- Seat plate for a 9 kg wafer pod, set down by hand. It fixes the pod's place for a robot.
- Datum: the wafers' axis in the seat plane; x right, y toward the machine.
- Three locating pins at (±115, 80) and (0, -120), with shanks 8.04 mm thick and 12 mm long.
- Four sensors with M8x1 barrels 22 mm long, flush with the seat, at (0, 40), (±101, 100) and (24, -120).
- Two pod guides, each with M4 screws at x = ±186, y = 90 and -70.
- Below, on the axis: a latch whose 22 x 8 mm head comes up through the plate and turns. Its M4 screws are at (±26, 0).
- Support: a frame of 30 mm tubes 15 mm below the seat, with cross tubes centred at y = 175 and -167.5.
- Round it: the machine's front is at y = 190. Covers below have their outer faces at x = ±240 and y = -184.
- Clean room; 20 a year.

The robot goes to taught heights, so the three pins must stand exactly placed and the plate must hardly bend. It is milled from aluminium 6061-T6 and anodised. The pins' 8 mm holes are reamed in the same set-up that faces their seat, which keeps them square to it.

The plate is 480 x 373.5 x 15 mm. That thickness fills the height above the frame and holds the pins' 12 mm shanks fully. Taken as a beam between the cross tubes, it sags 88 x 342.5³ / (48 x 69,000 x 135,000) = 0.008 mm under the pod.

Sensors screw into M8x1 threads through the plate, and their ends project below for lock nuts. Guides and latch have M4 threads in the plate too. The 26 mm hole on the axis lets the latch's head through, which is 23.4 mm at most across its corners.

Four M5 screws hold the plate to the cross tubes. Their heads are sunk 0.5 mm below the seat, clear of the pod.

The part in CadQuery (millimetres):

```python
"""Shelf top. About the wafers' axis, in the plane of the pins' feet."""

import cadquery as cq


def grid(xs, ys):
    return [(x, y) for x in xs for y in ys]


def pair(x, y=0):
    return [(-x, y), (x, y)]


def about(centres, points):
    return [(cx + x, cy + y) for cx, cy in centres for x, y in points]


SHEET = 1.5
SEAM = 0.5
CLEAR = {3: 3.4, 4: 4.5, 5: 5.5, 6: 6.6}
COUNTERBORE = {3: 6.5, 4: 8, 5: 9.5, 6: 11}
WAFER_ROBOT = (1010, 365)
POD = (WAFER_ROBOT[0], -190)
LIGHT_TUBE = 30
HOOD_LINE = SHEET + LIGHT_TUBE / 2
SHELF_W = 480
SHELF_D = 374
SHELF_TOP = 15
SHELF_YS = (-LIGHT_TUBE / 2, HOOD_LINE - SHELF_D)
SHELF_TOP_SCREWS = grid((-45, 45), [y - POD[1] for y in SHELF_YS])
PINS = [(-115, 80), (115, 80), (0, -120)]
PIN_SHANK = 8
POD_GUIDES, POD_GUIDE_SCREWS, POD_SENSOR = pair(186, 10), grid((0,), (-80, 80)), (0, 40)
POD_SWITCHES = [*pair(101, 100), (24, PINS[2][1])]
LATCH_HOLE = 26
LATCH_SCREWS = pair(26)

result = (
    cq.Workplane("XY")
    .moveTo(0, -(SHELF_D + SEAM) / 2 - POD[1])
    .rect(SHELF_W, SHELF_D - SEAM)
    .extrude(-SHELF_TOP)
    .edges("|Z")
    .fillet(2)
    .pushPoints(PINS)
    .hole(PIN_SHANK)
    .pushPoints([POD_SENSOR, *POD_SWITCHES])
    .hole(8)  # M8x1
    # Holes for cap screws whose heads sink 0.5 under the top face
    .pushPoints(SHELF_TOP_SCREWS)
    .cboreHole(CLEAR[5], COUNTERBORE[5], 5 + 0.5)
    .pushPoints(about(POD_GUIDES, POD_GUIDE_SCREWS) + LATCH_SCREWS)
    .hole(4)
    .pushPoints([(0, 0)])
    .hole(LATCH_HOLE)
)
```
